A removable cover is needed under a benchtop vacuum drying oven of up to 98 kg when loaded: it closes the 287 x 303 mm service opening of the floor heater, and ties together the two sides of the base, which only 13 mm of floor joins in front of that opening. From the opening's centre, forward and then across, the base has M4 threads in its flat underside at 0 and ±130, ±186 mm; the heads of the screws that hold the chamber's legs, 10.5 mm across, hang from it at -107 and +93, ±167 mm, each up to 1.5 mm off lengthwise, and must stay tight while the cover is off. Feet of 30 mm diameter stand at +122.5, ±210 mm, and the bench lies 21 mm below the base; the cover sees dry indoor air, and 400 a year are needed.

Besides closing the opening, this cover has to act as a tie across it. A flat sheet does both, laser-cut from 1.5 mm galvanised DX51D: the zinc is already on, and under the oven nobody sees a bare finish.

It measures 297 x 386 mm. Lengthwise it laps the opening by just 5 mm, which is enough to close it. Sideways it laps by 41.5 mm, so that it reaches past the legs to the six threads in the solid sides of the base and holds these together. At 386 mm it still passes the front feet by 2 mm.

The wide lap would land on the four leg screws. Holes of 15 mm let their heads through: 10.5 mm of head, 3 mm for where the legs may have been set, and 1.5 mm of play. The chamber thus stays bolted down when the hatch comes off for the heater.

The part in CadQuery (millimetres):

```python
"""Base hatch. It reaches under the chamber's legs, and so ties the two sides of the base together."""

import cadquery as cq

SHEET = 1.5  # sheet gauge
HATCH_W, HATCH_LAP, HATCH_PLAY, HATCH_SCREWS = 386, 5, 1.5, (130, 186)  # under the floor heater
CHAMBER_D = 307
CHAMBER_T = 3
RIM_X = 395
BACK_X = RIM_X - CHAMBER_D
LEG_LIP = 30
LEG_Y = 152
LEG_X = 220
LEG_PITCH = 200
LEG_SHIFT = 3
MAT_L = 284
MAT_X = BACK_X - CHAMBER_T + MAT_L / 2  # the opening's centre, from the oven's back
CLEAR = {3: 3.4, 4: 4.5, 5: 5.5, 6: 6.6, 8: 9}  # clearance holes
BUTTON = {4: (7.6, 2.2, 2.5), 5: (9.5, 2.75, 3), 6: (10.5, 3.3, 4)}  # head across, high, key

BOTH = (-1, 1)
HATCH_SEATS = [(i * HATCH_SCREWS[0], s * HATCH_SCREWS[1]) for s in BOTH for i in (-1, 0, 1)]
LEG_SEATS = [(LEG_X - MAT_X + i * LEG_PITCH / 2, s * (LEG_Y + LEG_LIP / 2)) for s in BOTH for i in BOTH]

hatch = (
    cq.Workplane("XY")
    .box(MAT_L + 2 * (HATCH_PLAY + HATCH_LAP), HATCH_W, SHEET, centered=(True, True, False))
    .edges("|Z")
    .fillet(4)
)
for seats, d in ((HATCH_SEATS, CLEAR[4]), (LEG_SEATS, BUTTON[6][0] + LEG_SHIFT + HATCH_PLAY)):
    hatch = hatch.faces(">Z").workplane(origin=(0, 0, 0)).pushPoints(seats).hole(d)

result = hatch
```
